On a sewer crawler's camera lift, two side links keep the camera level. Each swings at its rear end on a fixed journal, and that journal is this part. It must also let the fitter trim the camera's pitch.

- Pin: 5.98 mm across, fixed in a bracket, with an M5 thread and thin nut at its free end.
- Link: 316 sheet, 3 mm thick, eye 8.5 mm. It runs 0.2 to 3.2 mm from the bracket's face.
- Trim: at least 2.5° of pitch each way with the lift folded. The camera then pitches as if on a 5.6 mm lever when the link's pivot moves forward or back.
- Once set, it must stay put under 0.7 kN from the link.
- Set with a thin wrench from the front, beside the nut.
- Ungreased, in sewage.
- 500 a year.

A pitch of 2.5° on a 5.6 mm lever needs 0.25 mm of movement. Boring the bush 0.3 mm off centre gives 3° each way when it is turned on its pin, with no extra piece.

The journal is 8.46 mm across, 0.04 mm under the link's eye, and 3.3 mm long. At its thinnest the wall beside the bore is 0.93 mm. The load gives 700 / (8.46 × 3) = 28 MPa. Nickel silver runs on a stainless link without galling and resists the water.

A hexagonal flange, 10 mm across flats and 2 mm thick, takes the wrench and keeps the link on the journal. The whole bush is 5.3 mm long, and its journal is 0.3 mm longer than the link is thick, so the nut clamps the bush against the bracket and the link stays free.

It is turned from bar, and the hexagon is milled. The bore is reamed in a jig that locates on the journal, which sets the offset.

The part in OpenSCAD (millimetres):

```openscad
// Rear bush. Z runs outward from the lift's middle plane: the bracket's face is at Z = 30, the flange's inner face at Z = 24.7.

$fn = 96;

LEAD = 0.4;  // lead-in of bores and shaft ends
PLAY = 0.04;  // running clearance, taken off the shaft
LINK_Y = 26.8;
PIN_D = 6;
LINK_END_PLAY = 0.1;
// turned by its hexagon, the rear bush pitches the folded head 3 degrees each way
REAR_EYE = 8.5;
REAR_BUSH_Y = 24.7;
REAR_BUSH_FLATS = 10;
ECCENTRIC = 0.3;
BRACKET_Y = 30;
eps = 0.01;

// A through hole along +Z, with a lead-in where it starts.
module bore(d, depth, lead) {
    rotate_extrude()
        polygon([
            [0, -eps],
            [d / 2 + lead + eps, -eps],
            [d / 2, lead],
            [d / 2, depth + eps],
            [0, depth + eps]
        ]);
}

// Flange and journal of a link's bush, from its inner face.
module bush_profile(inner, eye, across) {
    flange = across / 2;
    r = (eye - PLAY) / 2;
    shoulder = LINK_Y - LINK_END_PLAY;
    polygon([
        [0, inner],
        [flange, inner],
        [flange, shoulder],
        [r, shoulder],
        [r, BRACKET_Y - 0.1],
        [r - 0.1, BRACKET_Y],
        [0, BRACKET_Y]
    ]);
}

module rear_bush_hexagon() {
    circle(r = REAR_BUSH_FLATS / 2 / cos(30), $fn = 6);
}

difference() {
    intersection() {
        rotate_extrude()
            bush_profile(REAR_BUSH_Y, REAR_EYE, 2 * REAR_BUSH_FLATS);
        linear_extrude(BRACKET_Y + 1)
            rear_bush_hexagon();
    }
    translate([0, ECCENTRIC, REAR_BUSH_Y])
        bore(PIN_D, BRACKET_Y - REAR_BUSH_Y, LEAD / 2);
}
```
